Upper front of a benchtop centrifuge, 739 mm wide: upright on the left, a touchscreen console on the right. x runs right, y back from the front, z up from the bench.

- Front cover below: joint at z 216 (x 0), 210 (x 228), 200 (x 308), 182 (from x 360), there its face is at y 24.
- Screen: 156 × 116 mm, face centred at (627,65,285), tilted 44°. Screw ears at ±86, ±35 mm, 10 mm behind the face.
- Side panels, screwed from behind: y 66, x 12, z 245/310; y 127, x 727, z 210/315.
- Chamber: from y 68, up to x 399; z 334 at its corner. A bolt head at (388,114), 16 mm across, rises to z 344.
- Top cover: stands at z 340, 8 mm pegs at (60,35), (300,42).
- Shelf: underside z 332, front edge y 127.5, from x 430; carries a 3.6 kg rotor.

An alarm must be heard. Wiped with ethanol. 400 a year; the whole machine's tooling budget is €60,000.

An upright front has to become a 44° console, so the section twists smoothly between x 315 and x 550. A steel tool for so large a free shape would eat much of the budget. At 400 a year I cast it in polyurethane in silicone moulds, with 5 mm walls, about 4.3 mm at the steepest of the twist, and paint it.

The window is 132 × 100 mm, which covers the screen's edge by 12 and 8 mm. It widens by 5 mm a side toward the user, so a finger reaches the corners. Four pads take the screen's screws in blind holes that stop 3 mm below the outer face.

The back is cut to y 66 before the chamber and slants out to y 127, 1 mm above its corner.

Two ledges, 3 mm wide and 6 high, carry the shelf's front edge. The rotor may bear on one almost alone: with all its 35 N at the tip, that ledge sees 35 × 10 / 18 = 19 MPa, about a third of what cast polyurethane bears. Four slots in the sloping chin let the alarm out.

The part in build123d (millimetres):

```python
"""Fascia."""

from collections import namedtuple
from math import atan2, degrees, radians, tan
from build123d import *

WIDTH = 739
DEPTH = 617
SEAM = 340
WALL = 5
EDGE_R = 2
LEFT_RETURN, RIGHT_RETURN = 66, 127  # how far the front mouldings wrap round the sides
RECESS = 24
SPLIT = [(0, 216), (120, 214), (228, 210), (273, 206), (308, 200), (339, 190), (360, 182)]  # between front cover and fascia
CHIN_Z, NOSE_Z = SPLIT[-1][1], 202
TWIST_X, CREASE_Z, BROW_Y = (315, 550), (244, 230), (3, 115)  # the fascia twists from upright into the console
SLOPE = degrees(atan2(SEAM - CREASE_Z[1], BROW_Y[1]))
CONSOLE = Location((627, 0, CREASE_Z[1]), (SLOPE, 0, 0)) * Pos(0, 85, -WALL)  # the face of the screen
WINDOW, WINDOW_BEVEL = (132, 100), 5
SOUND_X, SOUND_PITCH, SOUND_SLOT = 472, 11, (20, 3.5)
SHELF_X = 430
SHELF_T = 8
RIB, BOSS_D, WEB, PILOT, DRAFT = 14, 9, 3, 3.3, 0.5  # lugs and screw bosses of the mouldings
FASCIA_RIBS = [(12, LEFT_RETURN, 245), (12, LEFT_RETURN, 310), (WIDTH - 12, RIGHT_RETURN, 210), (WIDTH - 12, RIGHT_RETURN, 315)]
PEGS = [(60, 35), (300, 42)]
SHELF_LEDGES = [(x, RIGHT_RETURN, SEAM - RIB / 2) for x in (460, 510)]
SCREEN_EARS, EAR_DROP = [(x, y) for x in (-86, 86) for y in (-35, 35)], 10
CX = 240
UP = (0, 0, 1)
DOWN = (0, 0, -1)
LEFT = (-1, 0, 0)
RIGHT = (1, 0, 0)
FORE = (0, -1, 0)
ON = (Align.CENTER, Align.CENTER, Align.MIN)
Holes = namedtuple("Holes", "at along d depth tap ream sink", defaults=(0, False, 0))  # tap: the thread's pitch; sink: the countersink's diameter


def facing(at, way):
    return Plane(at, z_dir=way).location


def block(x, y, z, mode=Mode.ADD):
    """A box from its extents."""
    with Locations((min(x), min(y), min(z))):
        Box(abs(x[1] - x[0]), abs(y[1] - y[0]), abs(z[1] - z[0]), align=Align.MIN, mode=mode)


def drill(*groups):
    """Drilled holes; a tapped one is plain at its major diameter, over a pilot three pitches deeper."""
    for h in groups:
        with Locations(*[facing(at, h.along) for at in h.at]):
            Cylinder(h.d / 2, h.depth, align=ON, mode=Mode.SUBTRACT)
            if h.tap:
                Cylinder((h.d - h.tap) / 2, h.depth + 3 * h.tap, align=ON, mode=Mode.SUBTRACT)
            if h.sink:
                Cone(h.sink / 2, 0, h.sink / 2, align=ON, mode=Mode.SUBTRACT)


def inset(line, by):
    """A polyline moved to its left, by one distance or by one for each point."""
    points = [Vector(p) for p in line]
    normals = [Vector(UP).cross(b - a).normalized() for a, b in zip(points, points[1:])]
    mitres = [(a + b) / (1 + a.dot(b)) for a, b in zip(normals[:1] + normals, normals + normals[-1:])]
    return [tuple(p + m * d)[:2] for p, m, d in zip(points, mitres, by if isinstance(by, list) else [by] * len(line))]


def below_split(lift):
    with BuildPart() as p:
        with BuildSketch(Plane.XZ.offset(1)):
            with BuildLine():
                line = [(x, z + lift) for x, z in SPLIT]
                Spline(line)
                Polyline(line[-1], (WIDTH, CHIN_Z + lift), (WIDTH, 0), (0, 0), line[0])
            make_face()
        extrude(amount=-DEPTH)
    return p.part


def bosses(places):
    """Drafted bosses from the front wall back to these places; a web ties those beside a side wall to it."""
    with BuildPart() as p:
        for x, y, z in places:
            with Locations(facing((x, y, z), FORE)):
                Cone(BOSS_D / 2, BOSS_D / 2 + y * tan(radians(DRAFT)), y, align=ON)
            if min(x, WIDTH - x) < RIB:
                block((x, 0 if x < CX else WIDTH), (0, y), (z - WEB / 2, z + WEB / 2))
    return p.part


def fascia_section(x, wall):
    t = min(max((x - TWIST_X[0]) / (TWIST_X[1] - TWIST_X[0]), 0), 1)
    crease, brow = (a + (b - a) * t * t * (3 - 2 * t) for a, b in (CREASE_Z, BROW_Y))
    back = RIGHT_RETURN + wall
    line = inset([(back, SEAM), (brow, SEAM), (0, crease), (0, NOSE_Z), (2 * RECESS, 2 * CHIN_Z - NOSE_Z)], wall)
    with BuildSketch(Plane.YZ.offset(x)) as s:
        Polygon(*line, (back, line[-1][1]), align=None)
        if not wall:
            fillet(vertices().filter_by(lambda v: v.X < back and v.Y in (SEAM, NOSE_Z)), 2 * EDGE_R)
    return s.sketch


def fascia_body(wall):
    """The fascia as a solid, or with wall the room inside it."""
    first, last = TWIST_X
    with BuildPart() as p:
        loft([fascia_section(first + (last - first) * k / 10, wall) for k in range(11)])
        extrude(fascia_section(first, wall), first - wall, dir=LEFT)
        extrude(fascia_section(last, wall), WIDTH - wall - last, dir=RIGHT)
        if not wall:
            fillet(edges().filter_by(lambda e: e.center().X in (0, WIDTH) and e.center().Y < RIGHT_RETURN - 1 and e.center().Z > CHIN_Z - 1), EDGE_R)
    return p.part


FASCIA_HOLES = [Holes(FASCIA_RIBS, FORE, PILOT, 14), Holes([(x, y, SEAM) for x, y in PEGS], DOWN, 8.5, WALL),
                Holes([tuple((CONSOLE * Pos(x, y, -EAR_DROP)).position) for x, y in SCREEN_EARS], tuple(Plane(CONSOLE).z_dir), PILOT, 12)]


def fascia_moulding():
    chin = Plane((SOUND_X, RECESS / 2, (CHIN_Z + NOSE_Z) / 2), x_dir=RIGHT, z_dir=(0, CHIN_Z - NOSE_Z, -RECESS))
    with BuildPart() as ribs:  # they end in the ledges that carry the shelf
        for x, y, z in SHELF_LEDGES:
            block((x - WEB / 2, x + WEB / 2), (0, y), (z - RIB / 2, SEAM))
    with BuildPart() as p:
        add(fascia_body(0))
        add(fascia_body(WALL) - bosses(FASCIA_RIBS) - ribs.part, mode=Mode.SUBTRACT)
        add(below_split(0), mode=Mode.SUBTRACT)
        block((WALL, WIDTH - WALL), (RECESS + WALL - 1, 2 * RECESS), (CHIN_Z, CHIN_Z + WALL), Mode.SUBTRACT)  # blunts the chin's inner edge
        with BuildSketch():  # room for the chamber
            Polygon((0, LEFT_RETURN), (SHELF_X - 75, LEFT_RETURN), (SHELF_X - 5, RIGHT_RETURN), (0, RIGHT_RETURN), align=None)
        extrude(amount=SEAM, mode=Mode.SUBTRACT)
        for x, y, z in SHELF_LEDGES:
            block((x - WEB / 2, x + WEB / 2), (y, y + 10), (z - RIB / 2, SEAM - SHELF_T))
        with BuildSketch(Plane(CONSOLE)):
            RectangleRounded(*WINDOW, 1)
        with BuildSketch(Plane(CONSOLE).offset(WALL)):
            RectangleRounded(*(v + 2 * WINDOW_BEVEL for v in WINDOW), 3)
        loft(mode=Mode.SUBTRACT)
        for x, y in SCREEN_EARS:  # pads that leave the mould toward the rear
            with BuildSketch(Plane(CONSOLE * Location((x, y, 0), (0, 90, 90)))):
                Polygon((6, 1), (6, -EAR_DROP), (-6, -EAR_DROP), (-EAR_DROP - 8, 1), align=None)
            extrude(amount=5.5, both=True)
        with BuildSketch(chin):
            with GridLocations(SOUND_PITCH, 0, 4, 1):
                SlotOverall(*SOUND_SLOT, rotation=90)
        extrude(amount=WALL + 1, both=True, mode=Mode.SUBTRACT)
    return p.part


with BuildPart() as p:
    add(fascia_moulding())
    drill(*FASCIA_HOLES)

result = p.part
```
